- Carries the drive for a robot's tool axis along the inside of its forearm, between two splined stubs whose shoulders are 852 mm apart.
- Each stub: 18 teeth of module 1, 20°, 20 mm over the tips. From its shoulder come 15 mm turned down to 15 across, then 21 mm of teeth, then a 5 mm cone.
- It turns inside another tube, of 34.9 mm bore, at up to 2,800 rpm. That tube has hollow stubs of its own, of 28 mm bore, which surround this shaft for 49 mm from the near shoulder and 41 mm from the far one.
- Torque 15 N m lasting, 33 N m peak, both ways.
- The far stub is pushed in blind when the wrist is fitted.
- The stubs run in bearings of their own. Dry, closed space.
- 300 a year.

Whirling decides this shaft, not torque. A 25.4 mm drawn tube with a 17.5 bore, 851 long, whirls at about 5,200 rpm. A solid bar of that size would do so at 4,300 and weigh nearly twice as much. With 2,800 rpm as the limit, the tube needs no middle bearing, and it clears the tube round it by 4.8 mm and, at its ends, that tube's stubs by 1.3 mm.

Its ends float 0.5 mm from each shoulder. A spline is broached into each end, from 15 to 36 mm deep, where the stub has teeth. Ahead of it a 21 mm mouth with a cone guides the blind stub in. Behind it a groove 5 mm long lets the broach run out.

Of the wall that carries torque, the thinnest is at that groove, 2.2 mm, where 33 N m makes about 20 MPa. Plain C45 is enough.

The part in CadQuery (millimetres):

```python
"""Twist shaft."""

import math
import cadquery as cq

FOREARM_LENGTH = 1350  # J3 to the wrist centre


def polar(radius, angle):
    return radius * math.cos(math.radians(angle)), radius * math.sin(math.radians(angle))


def evenly(count, first=0):
    return [first + 360 * k / count for k in range(count)]


WEB_X = (272, 1004, 1017)


class Shaft:
    """A length of drawn tube with a spline broached in each end. It floats between the shoulders of the stubs that it joins, and needs no bearing."""

    def __init__(self, d, bore, teeth, stub, end):
        self.d = d
        self.bore = bore
        self.teeth = teeth
        self.stub = stub  # length of a stub's teeth and nose
        self.end = end  # the front shoulder, along the forearm


SHAFT_START, SPLINE_FLOAT, HOB_RELIEF, STUB_NOSE = WEB_X[0], 0.5, 15, 5
MOUTH, BROACH_RELIEF = 3, 5  # a tube's mouth, and the groove behind its spline, are so much wider than the pitch circle; the groove's length
QUILL_BEARING_X, QUILL_COLLAR_X = -218, -226  # from the wrist's centre
SHAFTS = {4: Shaft(63.5, 55.56, 56, 26, 1000), 5: Shaft(44.45, 34.925, 36, 34, FOREARM_LENGTH + QUILL_BEARING_X), 6: Shaft(25.4, 17.462, 18, 26, FOREARM_LENGTH + QUILL_COLLAR_X)}


def turned(profile):
    """Revolves (radius, z) points about the Z axis."""
    return cq.Workplane("XZ").polyline(profile).close().revolve(360, (0, 0), (0, 1))


def half_tooth(module, teeth, backlash, radius):
    """Half the angle that an involute tooth of 20 degrees takes up at that radius."""
    pitch = module * teeth / 2
    involute = lambda r: math.tan(a := math.acos(min(pitch * math.cos(math.radians(20)) / r, 1))) - a
    return math.degrees((math.pi * module / 4 - backlash / 2) / pitch + involute(pitch) - involute(radius))


def spline_outline(axis):
    """The broach: straight flanks that touch a full-thickness involute halfway up the working depth."""
    hole, teeth = SHAFTS[axis].bore, SHAFTS[axis].teeth
    middle = (hole + teeth + 2) / 4
    low, high = (cq.Vector(*polar(r, half_tooth(1, teeth, 0, r))) for r in (middle - 0.01, middle + 0.01))
    foot, tip = (low + (high - low) * ((r - middle) / 0.02) for r in (hole / 2 - 0.1, teeth / 2 + 1.25))
    gap = [(foot.x, -foot.y), (tip.x, -tip.y), (tip.x, tip.y), (foot.x, foot.y)]
    return [polar(math.hypot(x, y), angle + math.degrees(math.atan2(y, x))) for angle in evenly(teeth) for x, y in gap]


def shaft_length(axis):
    return SHAFTS[axis].end - SHAFT_START - 2 * SPLINE_FLOAT


def spline_depth(axis):
    """From a tube's mouth to the groove that its spline runs out in."""
    return HOB_RELIEF + SHAFTS[axis].stub - STUB_NOSE


def shaft_mouth(axis):
    """(radius, depth) of a tube's end, from the outside to the bore: two chamfers, a counterbore, and a cone that leads into the spline."""
    d, hole, teeth = SHAFTS[axis].d, SHAFTS[axis].bore, SHAFTS[axis].teeth
    wide = (teeth + MOUTH) / 2
    return [(d / 2, 0.5), (d / 2 - 0.5, 0), (wide + 0.5, 0), (wide, 0.5), (wide, HOB_RELIEF - (wide - hole / 2) / math.tan(math.radians(30))), (hole / 2, HOB_RELIEF)]


axis = 6

hole, teeth, length, depth = SHAFTS[axis].bore, SHAFTS[axis].teeth, shaft_length(axis), spline_depth(axis)
end = [*shaft_mouth(axis), *[(d / 2, depth + z) for d, z in ((hole, 0), (teeth + MOUTH, 0), (teeth + MOUTH, BROACH_RELIEF), (hole, BROACH_RELIEF))]]
shaft = turned([*end, *[(r, length - z) for r, z in reversed(end)]])
for start in (0, length - depth - 1):
    broach = cq.Workplane("XY", origin=(0, 0, start)).polyline(spline_outline(axis)).close().extrude(depth + 1)
    shaft = shaft.cut(broach)

result = shaft
```
